- Holds the outer ring of a motor's front bearing against its shoulder: 100 N of thrust, either way.
- Datum: rear face of the bearing, z rearward.
- Bearing: 52 mm outside, 25 mm bore. Only its outer ring, beyond 44 mm diameter, may be touched.
- Housing: the 52 mm H7 seat runs on to z = 2.7, where the hub's end face lies.
- Four M4×35 screws come through the hub from the front on a 65 mm circle, at 0°, 90°, 180° and 270°. Their tips reach z = 10.
- The hub has a 4.3 mm hole at 45° on the same circle. A 4×30 mm dowel in this piece must find it before the bearing enters its seat.
- Shaft: 31 mm diameter up to z = 11, then a 36 mm collar. The piece waits on the shaft between bearing and collar.
- 80 mm across at most.
- 1,500 a year.

Once the rotor goes in, nobody can reach this ring to line it up, so it has to find its own place. The dowel is pressed in flush with the back and stands 20 mm ahead of the bearing's rear face. That is 5 mm beyond the 15 mm wide bearing, so it enters the hub first and sets the angle. A 51.94 mm pilot then centres the ring, and the screws meet their threads.

The pilot is 3 mm high and the seat only 2.7 mm deep. The 0.3 mm left under the flange makes the screws press on the bearing, even with a narrow one. A recess 44 mm wide and 2 mm deep keeps clear of the seal and inner ring.

The flange is 78 mm across and 7 mm thick, which gives the M4 threads 1.75 diameters in 6061-T6. The 32 mm bore passes the shaft but not its collar. The ring is turned from tube, then drilled, tapped and reamed.

The model, in FreeCAD:

```python
"""Bearing keeper. It rides on the shaft, captive between bearing and collar, until its pilot enters the bearing's seat."""

import math
import FreeCAD as App
import Part
from FreeCAD import Vector

LEAD_IN = 0.5
NOSE_R = 0.4  # left in turned corners
DOWEL_D = 4
FRONT_RELIEF_D = 44
KEEPER_OD, KEEPER_ID, KEEPER_T, KEEPER_CIRCLE = 78, 32, 10, 65
KEEPER_PILOT = 51.94
KEEPER_PILOT_H = 3
KEEPER_RELIEF = 2
GUIDE_ANGLE = 45


def polar(radius, degrees):
    return Vector(radius * math.cos(math.radians(degrees)), radius * math.sin(math.radians(degrees)), 0)


def section(points):
    """Half a section through the axis: corners (radius, z)."""
    corners = [Vector(r, 0, z) for r, z in points]
    return Part.Face(Part.makePolygon(corners + corners[:1]))


def turned_edges(shape, radius, z):
    """The circular edges of this radius around the axis, at height z."""
    return [
        e for e in shape.Edges
        if isinstance(e.Curve, Part.Circle)
        and abs(e.Curve.Radius - radius) < 1e-4
        and abs(e.Curve.Center.z - z) < 1e-4
    ]


KEEPER_SCREWS = [polar(KEEPER_CIRCLE / 2, 90 * k) for k in range(4)]
GUIDE_DOWEL = polar(KEEPER_CIRCLE / 2, GUIDE_ANGLE)
KEEPER_OUTSIDE = [(KEEPER_PILOT / 2 - LEAD_IN, 0), (KEEPER_PILOT / 2, LEAD_IN), (KEEPER_PILOT / 2, KEEPER_PILOT_H), (KEEPER_OD / 2, KEEPER_PILOT_H)]
KEEPER_BORE = [(FRONT_RELIEF_D / 2, 0), (FRONT_RELIEF_D / 2, KEEPER_RELIEF), (KEEPER_ID / 2, KEEPER_RELIEF)]

profile = section([*KEEPER_OUTSIDE, (KEEPER_OD / 2, KEEPER_T), (KEEPER_ID / 2 + LEAD_IN, KEEPER_T), (KEEPER_ID / 2, KEEPER_T - LEAD_IN), *KEEPER_BORE[::-1]])
keeper = profile.revolve(Vector(0, 0, 0), Vector(0, 0, 1), 360)
keeper = keeper.makeFillet(
    NOSE_R,
    turned_edges(keeper, KEEPER_PILOT / 2, KEEPER_PILOT_H) + turned_edges(keeper, FRONT_RELIEF_D / 2, KEEPER_RELIEF),
)
for screw in KEEPER_SCREWS:
    keeper = keeper.cut(Part.makeCylinder(4 / 2, KEEPER_T, screw))
keeper = keeper.cut(Part.makeCylinder(DOWEL_D / 2, KEEPER_T, GUIDE_DOWEL))

result = keeper
Part.show(result)
```
